Behind an opening in a loader's hood sits the battery isolator, whose key the operator turns from outside, and this piece holds it; 40 a year. From the midpoint between two M8 threads in the deck, 90 mm apart along the machine, the hood's skin is 76 mm outboard, and its opening, 100 mm wide and centred, reaches from 96 to 188 mm above the deck. The switch has a 22 mm threaded neck and a key that stands 39 mm out, its axis belongs 142 mm up, and nobody should be able to put a hand past it into the engine bay or break it with a shove of 200 N.

The shove sets the thickness: 200 N at 142 mm above the deck bends the upright, 116 mm wide at its foot, to about 163 MPa at 3 mm, inside what mild steel bears. So it is one piece of 3 mm S235, laser cut, folded four times and powder coated.

The upright's face stands 28 mm outboard of the bolts and 48 mm behind the hood's skin. The key, 39 mm long, then ends 9 mm inside the skin, where fingers reach it but a passing wall doesn't.

At 130 mm wide and 205 mm high the upright overlaps the opening by 15 mm at each side and 17 mm at the top, and so blocks the straight way into the engine bay. That alone wouldn't keep hands out: a flat hand could still be worked round its edge, through the 45 mm between panel and skin. So the upright has flanges folded outward along the top and, from just above the foot's fold, along both sides, standing 38 mm out from its face and within the same 130 by 205 mm. They leave about 7 mm to the skin and to the deck, and less at the upper corners, too little for a finger. Notches of 7 mm at the corners keep the folds clear of each other, and make the foot 116 mm wide. The switch's hole is 22.3 mm. The foot runs inboard, 43 mm deep in all, with two 9 mm holes placed far enough from the fold for a socket.

The part in build123d (millimetres):

```python
"""Switch panel."""

import math
from build123d import *

SIDES = (-1, 1)  # left, right
DECK_Z = 422
HATCHWAY_X, HATCHWAY_Z = (332, 432), (518, 610)  # the opening in front of the isolator's key
SWITCH_HOLE = 22.3
UNITS = {  # place on the deck, and half spacings of the bolts in the foot
    "main fuse": ((-160, -270), (0, 36)),
    "cooler": ((-70, -385), (152, 20)),
    "filter": ((50, -255), (62, 0)),
    "controller": ((205, -315), (92, 0)),
    "receiver": ((205, -410), (68, 0)),
    "fuse box": ((368, -255), (68, 0)),
    "panel": ((sum(HATCHWAY_X) / 2, -374), (45, 0)),
    "muffler": ((550, -345), (50, 80)),
    "fuel filter": ((393, 320), (0, 56)),
    "air cleaner": ((485, 325), (28, 66)),
}
PANEL_Y, PANEL_W, PANEL_H, PANEL_T, ISOLATOR_AT = -402, 130, 205, 3, (sum(HATCHWAY_X) / 2, sum(HATCHWAY_Z) / 2)
PANEL_FLANGE, PANEL_NOTCH = 38, 7  # flanges toward the hood's skin keep hands out; notches part their folds


def sind(angle):
    return math.sin(math.radians(angle))


def cosd(angle):
    return math.cos(math.radians(angle))


def tand(angle):
    return math.tan(math.radians(angle))


def step(point, length, angle):
    return point[0] + length * cosd(angle), point[1] + length * sind(angle)


def heading(a, b):
    return math.degrees(math.atan2(b[1] - a[1], b[0] - a[0]))


def four(a, b):
    """The corners of a bolt pattern; two places where one half spacing is 0."""
    return sorted({(i * a + 0, j * b + 0) for i in SIDES for j in SIDES})


def face_through(bends):
    """A face from (way in, middle, way out) of each corner, joined by straight lines."""
    edges = []
    for (a, m, b), (c, _, _) in zip(bends, bends[1:] + bends[:1]):
        if math.dist(a, b) > 1e-6:
            edges.append(Edge.make_three_point_arc(a, m, b))
        if math.dist(b, c) > 1e-6:
            edges.append(Edge.make_line(b, c))
    face = Face(Wire(edges))
    return face if face.normal_at().Z > 0 else -face


def contour(*corners, radius=0):
    """A polygon; a corner (x, y, r) is rounded by r, the others by radius."""
    bends = []
    for before, here, after in zip(corners[-1:] + corners[:-1], corners, corners[1:] + corners[:1]):
        r, come, go = here[2] if len(here) > 2 else radius, heading(before, here), heading(here, after)
        turn = (go - come + 180) % 360 - 180
        back = r * tand(abs(turn) / 2)
        middle = step(here, r / cosd(turn / 2) - r, come + turn / 2 + math.copysign(90, turn))
        bends.append((step(here, -back, come), middle, step(here, back, go)))
    return face_through(bends)


def strip(points, t, r):
    """The section of sheet t thick, folded along a middle line with the inside radius r."""
    ways = [heading(a, b) for a, b in zip(points, points[1:])]
    skins = {1: [], -1: []}
    for point, come, go in zip(points, ways[:1] + ways, ways + ways[-1:]):
        turn = (go - come + 180) % 360 - 180
        for hand, skin in skins.items():
            skin.append((*step(point, hand * t / 2 / cosd(turn / 2), come + turn / 2 + 90), 0 if not turn else r if hand * turn > 0 else r + t))
    return contour(*skins[-1], *skins[1][::-1])


def across(point, y, side):
    """A place at (x, z) whose own z points along y, to that side."""
    return Location((point[0], y, point[1]), (-90 * side, 0, 0))


(x, y), spacing = UNITS["panel"]
wall = PANEL_Y - y + PANEL_T / 2
rim, side, top = PANEL_Y - y - PANEL_FLANGE, PANEL_W / 2 - PANEL_T / 2, PANEL_H - PANEL_T / 2
with BuildPart() as panel:
    with BuildSketch(Plane.YZ):  # foot, upright and top flange
        add(strip([(15, PANEL_T / 2), (wall, PANEL_T / 2), (wall, top), (rim, top)], PANEL_T, PANEL_T))
    extrude(amount=PANEL_W / 2 - PANEL_NOTCH, both=True)
    with BuildSketch(Plane.XY.offset(PANEL_NOTCH)):  # upright and side flanges
        add(strip([(-side, rim), (-side, wall), (side, wall), (side, rim)], PANEL_T, PANEL_T))
    extrude(amount=PANEL_H - 2 * PANEL_NOTCH)
    with Locations(*four(*spacing)):
        Cylinder(4.5, 2 * PANEL_T, mode=Mode.SUBTRACT)
    with Locations(across((ISOLATOR_AT[0] - x, ISOLATOR_AT[1] - DECK_Z), wall, 1)):
        Cylinder(SWITCH_HOLE / 2, PANEL_T, mode=Mode.SUBTRACT)

result = panel.part
```
